This shaft carries one 100 mm roller wheel of a contest robot and turns in two ball bearings with 8 mm bores. Measured from the outer face of the rear bearing, the pair ends at 35 mm; a gear's metal core follows to 51.3 mm, a loose spacer to 57.3 mm and the wheel's hub to 114.3 mm, all with 8 mm bores. M4 set screws in core and hub point at the shaft at 39.6 and 109.3 mm. The bearings' inner rings are about 12.5 mm across. At worst the wheel is loaded with 160 N at 79.3 mm, turned with 2.6 N m, and pushed 52 N either way along the shaft at its tread. Four a year, for dry indoor floors.

Bending settles the steel. The set screws need a flat, and I start it at 36 mm, 1 mm past the bearing, so that the bearing seats stay round. There the bending moment is 160 x 43.3 + 52 x 50 = 9,500 N mm. With the flat, the 8 mm section has about 41.6 mm³, so the stress is some 230 MPa, about two thirds of the yield of C45. But the load stands still while the shaft turns, so this stress reverses at every turn, and fatigue decides. Smooth C45 bears about 310 MPa that way; with the turned surface and a sharp inner end to the flat, 310 x 0.85 / 1.6 = 165 MPa is left. Such a shaft would be some 65 MPa over that under the worst load, and could crack there in time. So the steel is 42CrMo4, bought as bar already quenched and tempered to 1,000 MPa, and the flat's inner end has a 1 mm radius: that bears 500 x 0.8 / 1.4 = 285 MPa, some 55 MPa more than the worst load brings. The radius ends at 37 mm, short of the core's screw.

The thrust goes both ways. Inward, hub, spacer and core press on the front bearing. Outward, a head on the shaft pulls against the rear one. The head is 11 mm across and 2 mm thick, so it touches only the inner ring.

It is turned from bar against a centre, because it is slender, and the head is faced. One flat, 78 mm long, which leaves the shaft 7 mm thick across it, then serves both set screws. The shaft is 114 mm long under its head, just short of the hub's end, and its tip is chamfered to enter the bearings.

The part in CadQuery (millimetres):

```python
"""Axle, of 42CrMo4 steel, quenched and tempered to 1,000 MPa."""

import cadquery as cq

LEAD_IN = 0.4
AXLE_D = 8
AXLE_FLAT = 7
AXLE_L = 114
AXLE_FLAT_L = 78
AXLE_FLAT_R = 1  # at the flat's inner end, against fatigue


def half_section(points):
    """The face that a turned piece is revolved from: (diameter, z) round its half section."""
    return cq.Workplane("XZ").polyline([(d / 2, z) for d, z in points]).close()


def axle_section():
    return [(0, -2), (11, -2), (11, 0), (AXLE_D, 0), (AXLE_D, AXLE_L - LEAD_IN), (AXLE_D - 2 * LEAD_IN, AXLE_L), (0, AXLE_L)]


flat_x = AXLE_FLAT - AXLE_D / 2
flat_z = AXLE_L - AXLE_FLAT_L + AXLE_FLAT_R

flat = (
    cq.Workplane("XZ")
    .moveTo(flat_x, flat_z)
    .rect(AXLE_D - flat_x, AXLE_L - flat_z, centered=False)
    .extrude(AXLE_D, both=True)
)
# rounds the flat's inner end
flat_end = (
    cq.Workplane("XZ")
    .moveTo(flat_x + AXLE_FLAT_R, flat_z)
    .circle(AXLE_FLAT_R)
    .extrude(AXLE_D, both=True)
)

axle = (
    half_section(axle_section())
    .revolve(360, (0, 0, 0), (0, 1, 0))
    .cut(flat)
    .cut(flat_end)
)

result = axle
```
